Design the end wall for the water tray of a flooded stone router, in which gritty water stands all day; there is one at each end, so 400 a year. Taking heights from the floor and widths from the centre plane, the tray's 2 mm side walls have their outer faces at 849 mm, its sloping floor meets the wall at 393 mm at one end and 367 mm at the drain end, and the machine's side beams, from 850 to 950 mm out, have their tops at 415 mm. Outside stands a steel plate 1920 mm wide, its top edge at 470 mm, with 15 mm top corners, and inside, the tape-backed collars of two folding rail covers need a flat backing from 826 to 960 mm out and from 418.5 to 468.5 mm high.

Standing slurry would rust plain sheet at the seams, so this is 2 mm stainless 304. It is laser-cut flat and welded tight to floor and sides.

The middle is 1698 mm wide and runs from 365 to 470 mm high. Both floor heights, 367 and 393 mm, fall within it, so the same blank serves the high end and the drain end.

The rail covers reach beyond the tray, over the side beams. Two ears therefore extend the wall to 960 mm on either side. They begin at 417 mm, 2 mm above the beams, and so back the collars over their full height, except at the rounded outer corner. The top corners repeat the outer plate's 15 mm radius, so the wall nowhere stands proud of it; only the collars' own corners do, by 5 mm. There the wall misses the backing asked for, so the covers must be ordered with their outer top corners rounded to 15 mm too; their arc then runs 1.5 mm below the wall's, and the collars lie wholly on it. Edges are broken by 0.3 mm, because hands reach in here to peel off the covers.

CAD program (FreeCAD, mm):

```python
"""Tray end. It lines the outer plate (the apron); its ears take the ends of the rail covers. z = 0 is its lower edge, 365 mm above the floor."""

import FreeCAD as App
import Part
from FreeCAD import Vector

THICK_SHEET = 2
EDGE_BREAK = 0.3
BED_W = 1920
BED_TOP = 470
APRON_R = 15
SIDE_H = 150
SIDE_Z = 340
CROSS_H = 100
CROSS_Z = 315
TRAY_W = 1698
TRAY_Z = CROSS_Z + CROSS_H / 2

ear = SIDE_Z + SIDE_H / 2 + 2 - TRAY_Z
top = BED_TOP - TRAY_Z
half = [(TRAY_W / 2, 0), (TRAY_W / 2, ear), (BED_W / 2, ear), (BED_W / 2, top)]
points = [Vector(x, 0, z) for x, z in half + [(-x, z) for x, z in half[::-1]]]
part = Part.Face(Part.makePolygon(points + points[:1])).extrude(Vector(0, -THICK_SHEET, 0))

# the two upper corners
corners = [
    e for e in part.Edges
    if abs(abs(e.CenterOfMass.x) - BED_W / 2) < 0.01 and abs(e.CenterOfMass.z - top) < 0.01
]
part = part.makeFillet(APRON_R, corners)

# both sides of the sheet, along its outline
rim = [e for e in part.Edges if abs(e.CenterOfMass.y + THICK_SHEET / 2) > THICK_SHEET / 4]
part = part.makeChamfer(EDGE_BREAK, rim)

result = part
Part.show(result)
```
